This part closes the top of a quadcopter's drum-shaped frame and holds its four batteries. Datum: centre of the frame's top edge, z up.

- Frame opening: radius 121.8 mm, with flats at 116.8 on x and y and 114.8 on the diagonals. Its wall is 2.4 thick, its floor at z -40.6.
- M3 threads at (±30, ±101), z -29.
- Foam on the frame's edge, to be squeezed to 1.35.
- On each diagonal an arm sleeve, 28 across at z -15, reaches in to radius 109. The arm pushes the rim inward with about 200 N.
- Packs: 68 x 81.6 mm, 0.5 kg, centred at (42.4, 35.4) in axes turned 45°, then every quarter turn. Their 26 x 6 plugs rise at (42.4, -1.3).
- Lid: 228 mm across, its rim on foam, its index mark at 112.5° when locked; four 6.2 mm studs with 9 mm heads, gripping 2 mm at radius 95; locked at 45, 145, 235 and 325° after an 8° turn.
- A 10 x 7 contact on the axis.

200 a year, outdoors.

The tray has to be lid seat, battery well and rim stiffener at once, so I mould it in one piece of PA6-GF30.

The well is 153.6 mm square at its floor, turned 45°, which leaves 0.4 to 0.6 mm between packs and wall. Its wall is 1.8 mm; floor and top plate are 2 mm. Dividers 12 mm high keep the packs apart. A 44 x 48 mm window under each pack saves some 22 g in all.

A lip reaches 1.5 mm into the frame, 0.25 mm inside its wall, and backs the rim when an arm pushes it in. It is notched over the four sleeves, which it would otherwise touch. Screw tubes reach down to the threads.

Each stud enters a 10 mm hole and turns into a 6.5 mm slot. A ramp draws the lid down 1.1 mm, and a bead on a sprung finger holds it there. The odd angle at 45° allows one position only. A hollow post in the middle carries the contact and its lead.

CAD program (CadQuery, mm):

```python
"""Battery tray."""

import math
import cadquery as cq


def polar(r, angle):
    return r * math.cos(math.radians(angle)), r * math.sin(math.radians(angle))


def corners(x, y):
    return [(x, y), (-x, y), (-x, -y), (x, -y)]


def slope(angle):
    return math.tan(math.radians(angle))


ARM_Z = 313
ARM_ANGLES = (45, 135, 225, 315)
DRAFT = 0.6
SEAL_GAP = 1.35
FRAME_Z, FRAME_H, FRAME_WALL = 285, 43, 2.4
DRUM_R, DRUM_FLAT, SOCKET_FLAT = 124, 119, 117
TRAY_SCREWS, TRAY_BOSS_H = corners(30, 101), 14
TRAY_RIM = 4
TRAY_WALL = 2
WELL_W, DIVIDER_AT, POST_W, POST_TOP = 153.6, 7, 15.6, TRAY_RIM - 1.5
PACK_AT = (42.4, 35.4)
PACK_PLUG_Y = -36.7
LID_R = 114
STUD_R = 95
STUD_ANGLES = (45, 145, 235, 325)
STUD_TURN = 8
LID_CONTACT_HOLE = (10.2, 7.2, 1)
INDEX_ANGLE = 112.5
Z_AXIS = (0, 0, 0), (0, 0, 1)


def turned(points, spots):
    """Revolves a closed outline of (diameter, z) about the vertical, at each spot."""
    outline = cq.Workplane("XZ").polyline([(d / 2, z) for d, z in points]).close()
    solid = outline.revolve(360, (0, 0, 0), (0, 1, 0)).val()
    return cq.Workplane("XY").pushPoints(spots).eachpoint(lambda loc: solid.moved(loc))


def posts(spots, d, z0, z1, draft=0):
    """Round bosses, d across at z0 and narrowing toward z1 by the draft."""
    end = d - 2 * abs(z1 - z0) * slope(draft)
    return turned([(0, z0), (d, z0), (end, z1), (0, z1)], spots)


def prism(sketch, z0, z1):
    return cq.Workplane("XY", origin=(0, 0, z0)).placeSketch(sketch).extrude(z1 - z0)


def tapered(near, far, z0, z1):
    return (
        cq.Workplane("XY")
        .placeSketch(near.moved(cq.Location((0, 0, z0))), far.moved(cq.Location((0, 0, z1))))
        .loft(ruled=True)
    )


def oblong(w, l, r=0):
    outline = cq.Sketch().rect(w, l)
    return outline.vertices().fillet(r).reset() if r else outline


def slab(w, l, r, z0, z1, at=(0, 0), draft=0, turn=0):
    """A block with round corners, w x l at z0 and narrowing toward z1 by the draft."""
    if draft:
        less = abs(z1 - z0) * slope(draft)
        far = oblong(w - 2 * less, l - 2 * less, r and max(r - less, 0.2))
        block = tapered(oblong(w, l, r), far, z0, z1)
    else:
        block = prism(oblong(w, l, r), z0, z1)
    return block.rotate(*Z_AXIS, turn).translate((at[0], at[1], 0))


def arc_slot(r, start, sweep, width, z0, z1):
    inner, outer = r - width / 2, r + width / 2
    middle, end = start + sweep / 2, start + sweep
    return (
        cq.Workplane("XY", origin=(0, 0, z0))
        .moveTo(*polar(outer, start))
        .threePointArc(polar(outer, middle), polar(outer, end))
        .tangentArcPoint(polar(inner, end), relative=False)
        .threePointArc(polar(inner, middle), polar(inner, start))
        .tangentArcPoint(polar(outer, start), relative=False)
        .close()
        .extrude(z1 - z0)
    )


def drum_plan(z, wall=0):
    """The drum's outline at height z above its underside: a circle with eight flats."""
    less = wall + (ARM_Z - FRAME_Z - z) * slope(DRAFT)
    return (
        cq.Sketch()
        .circle(DRUM_R - less)
        .rect(2 * (DRUM_FLAT - less), 2 * (DRUM_FLAT - less), mode="i")
        .rect(2 * (SOCKET_FLAT - less), 2 * (SOCKET_FLAT - less), angle=45, mode="i")
        .vertices()
        .fillet(15 - less)
        .reset()
    )


# The frame's top, with a well for four packs
under, floor = TRAY_RIM - TRAY_WALL, FRAME_WALL - FRAME_H
tray = (
    tapered(drum_plan(FRAME_H), drum_plan(FRAME_H, 0.1), 0, TRAY_RIM)
    .faces(">Z")
    .edges()
    .fillet(3.5)
    .cut(slab(300, 300, 0, -5, SEAL_GAP))
    .union(prism(drum_plan(FRAME_H, FRAME_WALL + 0.25), -1.5, SEAL_GAP))
    .cut(tapered(drum_plan(FRAME_H, 3.9), drum_plan(FRAME_H, 4.1), -1.5, under))
    .union(slab(WELL_W + 3.6, WELL_W + 3.6, 5.2, floor, under + 1, draft=-DRAFT, turn=45))
    .cut(slab(WELL_W, WELL_W, 3.4, floor + TRAY_WALL, TRAY_RIM, draft=-DRAFT, turn=45))
)

divider = slab(
    1.9, WELL_W / 2 + DIVIDER_AT + 1, 0, floor + 1, floor + 14,
    at=(DIVIDER_AT, (WELL_W / 2 - DIVIDER_AT + 1) / 2), draft=DRAFT,
)
socket = slab(12, 16, 0, -2, 0, at=(SOCKET_FLAT - 3, 0))
plug = slab(28, 7.4, 1, floor, floor + TRAY_WALL, at=(PACK_AT[0], PACK_AT[1] + PACK_PLUG_Y))
window = slab(44, 48, 8, floor, floor + TRAY_WALL, at=(PACK_AT[0], PACK_AT[1] + 5))
for angle in ARM_ANGLES:
    tray = (
        tray.union(divider.rotate(*Z_AXIS, angle))
        .cut(socket.rotate(*Z_AXIS, angle))
        .cut(plug.rotate(*Z_AXIS, angle))
        .cut(window.rotate(*Z_AXIS, angle))
    )

# a hollow post between the packs carries the lid's contact and its lead
tray = (
    tray.union(slab(POST_W, POST_W, 2, floor + 1, POST_TOP, draft=DRAFT, turn=45))
    .cut(slab(POST_W - 3.6, POST_W - 3.6, 1, floor, POST_TOP - TRAY_WALL, draft=DRAFT, turn=45))
    .cut(slab(*LID_CONTACT_HOLE, POST_TOP - TRAY_WALL, POST_TOP, turn=45))
)

seat = TRAY_BOSS_H - FRAME_H
tray = (
    tray.union(posts(TRAY_SCREWS, 11.6, seat, under + 1, draft=-1))
    .cut(posts(TRAY_SCREWS, 8, seat + TRAY_WALL, TRAY_RIM, draft=-1))
    .cut(posts(TRAY_SCREWS, 3.4, seat, seat + TRAY_WALL))
)

# keyholes of the lid's bayonet, each with a ramp that draws the lid 1.1 down, and a 0.6 detent on a finger 15 long
ramp = [(0, under), (19, under), (10, under + 1.1), (10, TRAY_RIM), (0, TRAY_RIM)]
for start in STUD_ANGLES:
    tray = (
        tray.cut(arc_slot(STUD_R, start, STUD_TURN, 6.5, under, TRAY_RIM))
        .cut(turned(ramp, [polar(STUD_R, start + STUD_TURN)]))
        .cut(arc_slot(STUD_R - 2.3, start - 7.7, 7.5, 1.6, under, TRAY_RIM))
        .cut(arc_slot(STUD_R - 5.9, start - 7.7, 10.7, 1.6, under, TRAY_RIM))
        .cut(slab(3.4, 1.4, 0, under, TRAY_RIM, at=polar(STUD_R - 4.3, start + 3), turn=start + 3))
        .union(posts([polar(STUD_R - 3.7, start + 1.5)], 2.6, under, TRAY_RIM))
    )

# index for the locked lid
tray = tray.cut(slab(4, 1.2, 0, TRAY_RIM - 0.4, TRAY_RIM, at=polar(LID_R + 3, INDEX_ANGLE), turn=INDEX_ANGLE))

result = tray
```
